In a robot's wrist a short cross spindle brings motion from a bevel gear, running in oil, to a belt pulley in a dry room. Design the cartridge that carries this spindle in the cast housing.

All distances run outwards from the forearm axis. The housing has a 40 mm bore that ends in a flat seat, 55 mm across, at 51 mm. Four M3 threads in the seat lie on a 47 mm circle, at 45° to the forearm axis. The bevel gear is 38 mm across its teeth with a 13.5 mm hub, and is fitted to the spindle beforehand. The first bearing begins at 27 mm and the pulley at 59.3 mm.

Use two ball bearings of 10 × 22 × 6 mm and a lip seal of 14 × 22 × 3 mm. The spindle runs at up to 4,900 rpm with about 1 N m. Gear mesh is set by shims, so the spindle may not float. 400 a year.

The gear is on the spindle already, so everything goes in through the 40 mm bore as one unit. That sets the outside: 39.98 mm, which slips in behind the 38 mm gear.

A 54 mm flange, 4 mm thick, lies on the housing's seat, and four M3 screws hold it. The flange is set in liquid sealant, as oil would otherwise creep round the outside of the sleeve to the belt.

Inside, the bearing next to the gear sits in a tight 22 mm bore between a shoulder and a groove for a snap ring. This one fixes the spindle lengthwise, so the shimmed mesh stays put. The outer bearing sits 22 mm further out in a sliding 22 mm bore, with 1 mm of room behind it for a wave washer that takes up the play.

The same bore runs on past that bearing and holds the lip seal, which keeps oil from the belt. The sleeve ends half a millimetre before the pulley.

It is turned from 11SMnPb30 and drilled. Nothing rubs on it, so it needs no hardening.

CAD program (build123d, mm):

```python
"""Wide bearing sleeve. z runs outwards from the inner face of the first bearing, 27 mm from the forearm axis."""

import math
from collections import namedtuple
from build123d import *

STOCK = 3
LEAD_IN = 0.5
SLIP = 0.04
HOUSING_FIT = 0.012
REAM_SHORT = 0.6  # a reamer stops so far above the drill's cone
PITCH = {3: 0.5, 4: 0.7, 5: 0.8, 6: 1, 8: 1.25, 10: 1.5, 12: 1.75, 16: 2, 20: 2.5}
TAP_DRILL = {3: 2.5, 4: 3.3, 5: 4.2, 6: 5, 8: 6.8, 10: 8.5, 12: 10.2, 16: 14, 20: 17.5}
CLEAR = {3: 3.4, 4: 4.5, 5: 5.5, 6: 6.6, 8: 9, 10: 11, 12: 13.5, 16: 18, 20: 22}
SNAP_RING = (22.7, 1.1, 1, 1.75)  # for a 22 bore: the groove's diameter and width, the ring's thickness and radial width
O_RING_LEAD = (3, 20)  # length and angle of the cone that leads it into its bore
SLEEVE_L, SLEEVE_FLANGE_T = 28, 4
SPRING_ROOM = 1
Sleeve = namedtuple("Sleeve", "d flange_d screw_r screw")
WIDE_SLEEVE = Sleeve(40, 54, 23.5, 3)
Z = Vector(0, 0, 1)


def polar(r, angle, about=(0, 0)):
    return about[0] + r * math.cos(math.radians(angle)), about[1] + r * math.sin(math.radians(angle))


def ring(r, count, first=0):
    return [polar(r, first + 360 * k / count) for k in range(count)]


def outline(corners, on=Plane.XY):
    """A face through corners (x, y) or (x, y, radius)."""
    runs = []
    for before, corner, after in zip([corners[-1], *corners], corners, [*corners[1:], corners[0]]):
        p = Vector(corner[:2])
        if len(corner) == 2:
            runs.append((p,))
            continue
        u, v = (Vector(before[:2]) - p).normalized(), (Vector(after[:2]) - p).normalized()
        half, r = math.acos(u.dot(v)) / 2, corner[2]
        runs.append((p + u * (r / math.tan(half)), p + (u + v).normalized() * (r / math.sin(half) - r), p + v * (r / math.tan(half))))
    edges = []
    for run, following in zip(runs, [*runs[1:], runs[0]]):
        edges += [Edge.make_three_point_arc(*run)] if len(run) == 3 else []
        edges += [Edge.make_line(run[-1], following[0])] if (run[-1] - following[0]).length > 1e-6 else []
    return face_of(edges, on)


def face_of(edges, on=Plane.XY):
    face = Face(Wire(edges))
    return on * (face if face.normal_at().Z > 0 else -face)


def rectangle(w, h, r=0, on=Plane.XY, at=(0, 0)):
    return outline([(at[0] + i * w / 2, at[1] + j * h / 2, r)[:3 if r else 2] for i, j in ((-1, -1), (1, -1), (1, 1), (-1, 1))], on)


def disc(d, on=Plane.XY, at=(0, 0)):
    return face_of([Edge.make_circle(d / 2, Plane((*at, 0)))], on)


def spin(profile, on=Plane.XY, mode=Mode.ADD):
    """Revolves a half section (r, z) about the normal of a plane."""
    revolve(outline(profile, Plane(on.origin, on.x_dir, -on.y_dir)), Axis(on.origin, on.z_dir), mode=mode)


def rod(d, z0, z1, on=Plane.XY, spots=((0, 0),), mode=Mode.ADD):
    extrude([disc(d, on.offset(z0), spot) for spot in spots], z1 - z0, dir=on.z_dir, mode=mode)


CENTRE = ((0, 0),)
Faced = namedtuple("Faced", "on d inner height spots", defaults=(0, STOCK + 1, CENTRE))  # a round or ring-shaped face
Flat = namedtuple("Flat", "on w h r height spots", defaults=(8, STOCK + 1, CENTRE))  # an oblong face, pocket or keyway
Bore = namedtuple("Bore", "on d depth cored fit lead_in spots", defaults=(0, True, True, CENTRE))  # cored: the hole that is there before
Tapped = namedtuple("Tapped", "on spots d depth through fine", defaults=(0, 0))  # through: how far the core drill runs if it breaks out; fine: a fine pitch
Drilled = namedtuple("Drilled", "on spots d depth reamed", defaults=(False,))
Mouth = namedtuple("Mouth", "on d spots", defaults=(CENTRE,))  # the lead-in of a bore for an O-ring


def core_depth(hole):
    return hole.through or hole.depth + 2 * PITCH[hole.d]


def core_d(hole):
    return hole.d - hole.fine if hole.fine else TAP_DRILL[hole.d]


def pilot_d(hole):
    return hole.d - (0.2 if hole.d < 13 else 0.5) * hole.reamed


def cutter(f):
    """The room that one feature takes, round the origin."""
    if isinstance(f, Flat):
        return Solid.extrude(rectangle(f.w, f.h, f.r), Z * f.height)
    r, point = f.d / 2, math.tan(math.radians(20))
    if isinstance(f, Faced):
        half = [(f.inner / 2, 0), (r, 0), (r, f.height), (f.inner / 2, f.height)]
    elif isinstance(f, Bore):
        half = [(0, 0), (0, -f.depth), (r, -f.depth), *([(r, -LEAD_IN), (r + LEAD_IN, 0)] if f.fit and f.lead_in else [(r, 0)])]
    elif isinstance(f, Mouth):
        deep, slope = O_RING_LEAD
        half = [(0, 0), (0, -deep), (r, -deep), (r + deep * math.tan(math.radians(slope)), 0)]
    elif isinstance(f, Tapped):
        core, deep = core_d(f) / 2, core_depth(f)
        half = [(0, 0), *([(0, -deep - core * point), (core, -deep), (core, -f.depth)] if deep > f.depth else [(0, -deep)]), (r, -f.depth), (r, 0)]
    elif isinstance(f, Drilled) and f.reamed:
        pilot, deep = pilot_d(f) / 2, f.depth + REAM_SHORT
        half = [(0, 0), (0, -deep - pilot * point), (pilot, -deep), (pilot, -f.depth), (r, -f.depth), (r, 0)]
    elif isinstance(f, Drilled):
        half = [(0, 0), (0, -f.depth - r * point), (r, -f.depth), (r, 0)]
    else:
        half = [(0, f.above), (0, -f.depth), (r, -f.depth), (r, f.above)]
    return Solid.revolve(outline(half, Plane.XZ), 360, Axis.Z)


def machine(features):
    if features:
        add([f.on.location * Pos(*spot) * cutter(f) for f in features for spot in f.spots], mode=Mode.SUBTRACT)


def stepped(z0, outside, inside=(), lead=LEAD_IN):
    """A half section from steps (diameter, end) and cones (diameter, diameter, end) outside and inside, with a lead-in at each mouth and end."""
    def steps(rows, way):
        points = [p for row, start in zip(rows, [z0, *(row[-1] for row in rows)]) for p in ((row[0] / 2, start), (row[-2] / 2, row[-1]))]
        (ra, za), (rb, zb) = points[0], points[-1]
        first = [(ra + way * lead, za), (ra, za + lead)] if ra and len(rows[0]) == 2 else points[:1]
        last = [(rb, zb - lead), (rb + way * lead, zb)] if rb and len(rows[-1]) == 2 else points[-1:]
        return list(dict.fromkeys(first + points[1:-1] + last))
    end = outside[-1][-1]
    return steps(outside, -1) + (steps(inside, 1)[::-1] if inside else [(0, end), (0, z0)])


SLEEVE_END = 31.8


def sleeve_bores(inset=0):
    return [(22 - HOUSING_FIT, inset + 6), (18, SLEEVE_L - 6 - SPRING_ROOM), (22, SLEEVE_END)]


SLEEVE_BOSS, SLEEVE_MOUTH = (28, SLEEVE_END), -3.5


def sleeve_profile(sleeve):
    d = sleeve.d - SLIP / 2
    return stepped(SLEEVE_MOUTH, [(d - 2, d, -1.5), (d, SLEEVE_L - SLEEVE_FLANGE_T), (sleeve.flange_d, SLEEVE_L), SLEEVE_BOSS], sleeve_bores())


def sleeve_holes(sleeve):
    return [Drilled(Plane.XY.offset(SLEEVE_L), ring(sleeve.screw_r, 4, 45), CLEAR[sleeve.screw], SLEEVE_FLANGE_T + 0.5)]


profile = sleeve_profile(WIDE_SLEEVE)
holes = sleeve_holes(WIDE_SLEEVE)
inset = 0

groove, width, thickness, _ = SNAP_RING
with BuildPart() as sleeve:
    spin(profile)
    rod(groove, inset - thickness, inset - thickness + width, mode=Mode.SUBTRACT)
    machine(holes)

result = sleeve.part
```
